A stacker's electronics hang high on its mast in a box, up to 40 kg complete. This is the box's side wall, used left and right.

Positions are forward and up from the lower rear corner, in mm:

- Bent floor, back and roof panels meet it along its rim. Their outside runs (0, 0), (270, 0) with a 40 mm radius, (270, 460), (225, 505), (100, 505), (100, 417), (0, 335). From 70 to 415 mm up, the front is open; a door closes it, screwed to the floor and roof panels.
- Two M8 screws to the mast: (23, 33) and (23, 82). The four in the box carry all its weight.
- Stop button (177, 58) and lamp (217, 435), each for a 22 mm panel hole.
- Air enters through the floor and must leave well above it; some 100 W of heat.
- Seen and touched from outside.
- 400 a year.

The neighbours give the outline, so what's left is the sheet and its openings. I keep it flat, without flanges: the bent panels already stiffen the rim, all but 345 mm of the front edge at the door, where nothing hangs on it, and a flat piece fits either side.

The mast screws load the sheet most. Each side carries up to 20 kg, some 112 mm in front of screws that are 49 mm apart, which gives roughly 460 N per screw. In 2 mm of DC01 that's 29 MPa on the hole's edge, so no doubler is needed. The holes are 9 mm, to allow for a welded mast.

The device holes are 22.3 mm. For the warm air there's an upright slot, 70 x 8 mm, close to the front edge and 330 mm up, well above the floor's inlets.

It's laser cut, its outer edges are broken for the hand, and it's powder coated after welding.

The part in FreeCAD (millimetres):

```python
"""Box side. Places are the truck's: the lower rear corner is at x = -305, z = 1545, forward is -x and up is +z."""

import math
import FreeCAD as App
import Part
from FreeCAD import Vector

BULKHEAD = -305
BOX_FRONT = -575
BOX_LOW = 1545
BOX_TOP = 2050
BOX_T = 2
NOTCH, NOTCH_LOW, BOX_BEVEL, BOX_R = (-405, 1962), 1880, 45, 40
LINK_SPOTS = [(-328, 1578), (-328, 1627)]
SIDE_LAMP = (-522, 1980)
SIDE_STOP = (-482, 1603)
PANEL_HOLE = 22.3
BOX_SLOT_SPOT, BOX_SLOT = (-560, 1875), (70, 8)


def outline(*corners, y=0):
    """A closed outline; a corner is (u, v), or (u, v, radius)."""
    points = [Vector(c[0], y, c[1]) for c in corners]
    starts, ends, arcs = [], [], []
    for i, c in enumerate(corners):
        p = points[i]
        if len(c) == 2:
            starts.append(p)
            ends.append(p)
            arcs.append(None)
            continue
        r = c[2]
        back = (points[i - 1] - p).normalize()
        ahead = (points[(i + 1) % len(points)] - p).normalize()
        half = back.getAngle(ahead) / 2
        start = p + back * (r / math.tan(half))
        end = p + ahead * (r / math.tan(half))
        middle = p + (back + ahead).normalize() * (r / math.sin(half) - r)
        starts.append(start)
        ends.append(end)
        arcs.append(Part.Arc(start, middle, end).toShape())

    edges = []
    for i, arc in enumerate(arcs):
        if arc:
            edges.append(arc)
        edges.append(Part.LineSegment(ends[i], starts[(i + 1) % len(starts)]).toShape())
    return Part.Face(Part.Wire(edges))


def holes(diameter, spots):
    return [Part.makeCylinder(diameter / 2, 2 * BOX_T, Vector(u, BOX_T, v), Vector(0, -1, 0)) for u, v in spots]


def slot(spot, length, width):
    u, v = spot
    r, h, y = width / 2, (length - width) / 2, BOX_T
    low_right, high_right = Vector(u + r, y, v - h), Vector(u + r, y, v + h)
    low_left, high_left = Vector(u - r, y, v - h), Vector(u - r, y, v + h)
    wire = Part.Wire([
        Part.LineSegment(low_right, high_right).toShape(),
        Part.Arc(high_right, Vector(u, y, v + h + r), high_left).toShape(),
        Part.LineSegment(high_left, low_left).toShape(),
        Part.Arc(low_left, Vector(u, y, v - h - r), low_right).toShape(),
    ])
    return Part.Face(wire).extrude(Vector(0, -2 * BOX_T, 0))


def make_box_side():
    side = outline(
        (BOX_FRONT, BOX_LOW, BOX_R),
        (BULKHEAD, BOX_LOW),
        (BULKHEAD, NOTCH_LOW, 4),
        (*NOTCH, 2),
        (NOTCH[0], BOX_TOP),
        (BOX_FRONT + BOX_BEVEL, BOX_TOP, 4),
        (BOX_FRONT, BOX_TOP - BOX_BEVEL, 4),
        y=BOX_T / 2,
    ).extrude(Vector(0, -BOX_T, 0))
    cuts = holes(PANEL_HOLE, [SIDE_LAMP, SIDE_STOP])
    cuts += holes(9, LINK_SPOTS)
    cuts.append(slot(BOX_SLOT_SPOT, *BOX_SLOT))  # warm air leaves here
    return side.cut(cuts)


result = make_box_side()
Part.show(result)
```
